- Job: one sheet of a servo rotor's core. Two equal packs, 42.8 mm long together, each carry a row of eight magnets.
- The two rows must stand 7.5° apart to cancel cogging. One kind of sheet is to serve both packs.
- Magnets: arcs of 41° with an inner radius of 17.7 mm, 1.8 mm thick at their edges. They are glued on and need even spacing while the glue sets.
- Shaft: a ground seat of 23.03 mm with a keyway 4 mm wide, its floor 10.3 mm from the axis. The packs are pressed on.
- Load: 6 N m peak at 4,500 rpm. The field in the core is nearly steady.
- Quantity: about 1 million sheets a year, for 12,000 motors.

Because the core's field hardly changes, a plain grade in 0.5 mm is enough: M400-50A, coated with bonding varnish and stamped in a progressive die.

The 7.5° offset comes free from the sheet's asymmetry. A tab in the bore fits the shaft's keyway, and eight nibs on the rim space the magnets. The nibs beside the tab stand 18.75° and 26.25° from it, so the magnets' pattern is 3.75° off the tab. Turn the second pack over and its row is 3.75° off the other way.

Neighbouring magnets leave 4°, or 1.24 mm at radius 17.7, so the nibs are 1 mm wide. They are 0.6 mm high, well below the magnets' 1.8 mm edges.

The bore is 23 mm, a press fit of 0.03 mm. The tab is 3.9 mm wide and stops 0.1 mm above the keyway's floor, so the round seat alone centres the sheet.

The model, in FreeCAD:

```python
"""Rotor lamination. The nibs space the magnets and the tab keys the sheet to the shaft. The magnets' pattern stands half the skew off the tab, so a pack that is turned over gives the second row"""

import FreeCAD as App
import Part
from FreeCAD import Vector

POLES, SKEW = 8, 7.5
ROTOR_SHEET = 0.5
CORE_R, CORE_BORE, NIB_W, NIB_H = 17.7, 23, 1, 0.6
CORE_KEYWAY_W, CORE_KEYWAY_FLOOR, TAB_PLAY = 4, 10.3, 0.1

origin, axis = Vector(0, 0, 0), Vector(0, 0, 1)
first_nib = 180 / POLES + SKEW / 2

# The seams of the disc and the bore lie under a nib and under the tab
disc = Part.makeCylinder(CORE_R, ROTOR_SHEET).rotated(origin, axis, first_nib)
bore = Part.makeCylinder(CORE_BORE / 2, ROTOR_SHEET + 2, Vector(0, 0, -1)).rotated(origin, axis, 90)

nib = Part.makeBox(2 * NIB_H, NIB_W, ROTOR_SHEET, Vector(CORE_R - NIB_H, -NIB_W / 2, 0))
nibs = [nib.rotated(origin, axis, first_nib + i * 360 / POLES) for i in range(POLES)]

tab_w = CORE_KEYWAY_W - TAB_PLAY
tab = Part.makeBox(tab_w, 2, ROTOR_SHEET, Vector(-tab_w / 2, CORE_KEYWAY_FLOOR + TAB_PLAY, 0))

lamination = disc.multiFuse(nibs).cut(bore).fuse(tab).removeSplitter()

result = lamination
Part.show(result)
```
